Each of a drone's six arms needs a beam that carries a motor at one end and is clamped at the other. Measured from the root end, a bonded sleeve covers the first 105 mm, an M4 pin screw enters from below at 18.4 mm, and the motor's saddle is held by two M4 bolts passing right through at 557.5 and 582.5 mm; posts inside take those bolts' pull. Sleeve and saddle are bored to suit the beam. A bought speed controller with a heat sink curved for a 28 mm bore lies inside near the root, and the motor's wires run from it to the far end. The motor pulls up with 21 N, and a knock in handling can reach 200 N there. The maker can't work carbon laminate. 600 are needed a year.

The controller sets a 28 mm bore, so the open choices are wall and material. Drawn 6061-T6 tube, 30 x 1 mm, is a stock size and carries the controller's heat away.

The worst section is where the sleeve ends, 465 mm from the motor. A 200 N knock gives 93 N m there, and with a section modulus of 639 mm³ that is 145 MPa against a yield of 276. A 0.5 mm wall on the same bore would reach about 295 MPa and bend. Thrust alone causes only 15 MPa.

The tube is sawn to 604 mm, which leaves 21.5 mm beyond the outer bolt. All holes are 4.5 mm and drilled in one jig, so that the motor stands upright when the root's pin is in. The pin hole goes through the lower wall only. Anodising finishes it.

The part in build123d (millimetres):

```python
"""Arm tube. It lies along z from its root end at z = 0, with its underside at +x; MOTOR_R, ROOT_R and CLAMP_R are measured from the middle of the drone."""

import math
from build123d import *

CLEAR = {2: 2.4, 2.5: 2.9, 3: 3.4, 4: 4.5, 5: 5.5}  # clearance holes
UP = (Align.CENTER, Align.CENTER, Align.MIN)
DIHEDRAL = 2
MOTOR_R = 650
TUBE_D, TUBE_WALL, TUBE_L = 30, 1, 604
ROOT_R = 80  # where tube and sleeve begin
SLEEVE_D = 35
CLAMP_R = 92
CLAMP_PIN_X = 7
ARM_PIN_AT = CLAMP_R + CLAMP_PIN_X - ROOT_R - (TUBE_D + SLEEVE_D) / 4 * math.tan(math.radians(DIHEDRAL))
SEAT_BOLTS = (-12.5, 12.5)

with BuildPart() as tube:
    with BuildSketch():
        Circle(TUBE_D / 2)
        Circle(TUBE_D / 2 - TUBE_WALL, mode=Mode.SUBTRACT)
    extrude(amount=TUBE_L)
    with Locations(Pos(0, 0, ARM_PIN_AT) * Rot(0, 90, 0)):
        Cylinder(CLEAR[4] / 2, TUBE_D, align=UP, mode=Mode.SUBTRACT)
    with Locations(*[Pos(0, 0, MOTOR_R + x - ROOT_R) * Rot(0, 90, 0) for x in SEAT_BOLTS]):
        Cylinder(CLEAR[4] / 2, 2 * TUBE_D, mode=Mode.SUBTRACT)

result = tube.part
```
